Between a motor's reduction gear and a brush roller's gear sits one free-running wheel. Please design it; 100,000 a year.

It turns at about 1,050 rpm on a fixed steel pin of 2 mm. Measure z from the gear case's outer face: the case's floor is at 2 mm and its lid at 14 mm.

The driver is a PA6 pinion of module 0.7, 12 teeth, 20°, shift +0.3, at 14 mm between centres, with teeth from z 8 to 13.7 mm. The driven gear is also PA6, with 22 teeth and shift +0.3, at 17.5 mm, z 9 to 13.4 mm. The driver's own large wheel has a tip radius of 11.35 mm and turns between z 5.2 and 8 mm.

Each mesh carries 17 N when the roller jams. Dust gets in, and nobody will oil it again.

Both centre distances fit 28 teeth with a shift of −0.3. Acetal suits a dry steel pin and runs against two PA6 gears, so no mesh pairs like with like.

The teeth take the driven gear's full face, z 9 to 13.4 mm. At 17 N the tooth root sees about 16 MPa.

The driver's large wheel passes close by. It leaves 14 − 11.35 = 2.65 mm of radius round the pin, so the hub below the teeth is only 4.4 mm across. I run that hub down to z 2.3 mm all the same, since the long bore keeps a narrow gear from tilting. Over 11.4 mm of 2 mm pin, two loads of 17 N make at most 1.5 MPa on average, and more near the teeth.

The hub ends leave 0.3 mm of play at floor and lid. A recess in one face thins the web to 2.2 mm for even shrinkage.

The model, in CadQuery:

```python
"""Idler."""

import math
import cadquery as cq

IDLER = (0.7, 28, -0.3)
CASE_T = 2
CASE_DEPTH = 14
HIGH_MESH = (9, 13.4)


def polar(r, angle):
    return r * math.cos(math.radians(angle)), r * math.sin(math.radians(angle))


def teeth(plane, module, count, shift):
    """Involute spur teeth, 20 degrees, thinned by 0.08 module for backlash; one tooth points along +x."""
    pitch, pressure = module * count / 2, math.radians(20)
    base, tip, root = pitch * math.cos(pressure), pitch + module * (1 + shift), pitch - module * (1.25 - shift)

    def involute(a):
        return math.tan(a) - a

    def half(r):
        thickness = (math.pi / 2 + 2 * shift * math.tan(pressure) - 0.08) / count
        return math.degrees(thickness + involute(pressure) - involute(math.acos(base / max(r, base))))

    def at(k, r, side):
        return polar(r, 360 * k / count + side * half(r))

    mid = 0.6 * base + 0.4 * tip
    profile = plane.moveTo(*at(0, root, -1))
    for k in range(count):
        if k:
            profile = profile.lineTo(*at(k, root, -1))
        profile = (
            profile.lineTo(*at(k, base, -1))
            .threePointArc(at(k, mid, -1), at(k, tip, -1))
            .lineTo(*at(k, tip, 1))
            .threePointArc(at(k, mid, 1), at(k, base, 1))
            .lineTo(*at(k, root, 1))
        )
    return profile.close()


gear = teeth(cq.Workplane("XY", origin=(0, 0, HIGH_MESH[0])), *IDLER).extrude(HIGH_MESH[1] - HIGH_MESH[0])

recess = (
    cq.Workplane("XY", origin=(0, 0, HIGH_MESH[1]))
    .circle(13.5 / 2)
    .circle(5 / 2)
    .extrude(HIGH_MESH[0] + 2.2 - HIGH_MESH[1])
)
lower_hub = (
    cq.Workplane("YX", origin=(0, 0, HIGH_MESH[0]))
    .circle(4.4 / 2)
    .extrude(HIGH_MESH[0] - (CASE_T + 0.3), taper=0.5)
)
upper_hub = (
    cq.Workplane("XY", origin=(0, 0, HIGH_MESH[1]))
    .circle(5 / 2)
    .extrude(CASE_DEPTH - 0.3 - HIGH_MESH[1])
)

result = (
    gear.cut(recess)
    .union(lower_hub)
    .union(upper_hub)
    .cut(cq.Workplane("XY").circle(2.2 / 2).extrude(CASE_DEPTH))
    .faces("<Z")
    .edges(cq.selectors.RadiusNthSelector(0))
    .chamfer(0.3)
)
```
